Between the front and rear crossbars of a drone's landing gear runs one lengthwise member, which keeps them apart and carries a 100 g ground radar in a clamp of 20.1 mm bore. The crossbars lie 335 mm ahead of and behind the aircraft's centre. Each has a socket of 20.3 mm bore, open from 12.5 to 45 mm from the crossbar's axis towards the centre, with a level M3 cross bolt at 34 mm. In a 3 g landing at 62 kg the leaning legs can pull the crossbars apart with about 350 N. It sits low, in wet crop and mud. One per aircraft, 100 a year.

The sockets and the radar clamp call for 20 mm outside; the wall is mine to choose. A 1 mm wall in 6061-T6 leaves 53 mm² at the bolt holes, so 350 N gives under 7 MPa. The bolt presses harder: 350 / (2 x 3 x 1) is 58 MPa on the hole edges, still easy for this alloy. The tube weighs about 0.1 kg.

It is sawn to 644 mm, which leaves 0.5 mm to the bottom of each socket, so the bolts set the spacing and not the cut. One 3.4 mm hole crosses it level at each end, 301 mm from the middle. Both ends are alike, so it can't go in the wrong way round. Paint keeps mud and chemicals off the metal.

The part in CadQuery (millimetres):

```python
"""Spine tube."""

import cadquery as cq

BAR_D = 20
BAR_WALL = 1
KNEE = cq.Vector(241, 335, 172)
SPINE_END = KNEE.y - 13

FRONT = "XZ"  # sketches in x and z; its normal is -y
SIDE = "YZ"  # sketches in y and z; its normal is +x
SPINE_BOLTS = (20, 34)

bar = (
    cq.Workplane(FRONT)
    .circle(BAR_D / 2)
    .circle(BAR_D / 2 - BAR_WALL)
    .extrude(SPINE_END, both=True)
)
bolt_holes = (
    cq.Workplane(SIDE)
    .pushPoints([(s * (KNEE.y - SPINE_BOLTS[1]), 0) for s in (-1, 1)])
    .circle(3.4 / 2)
    .extrude(BAR_D, both=True)
)

result = bar.cut(bolt_holes)
```
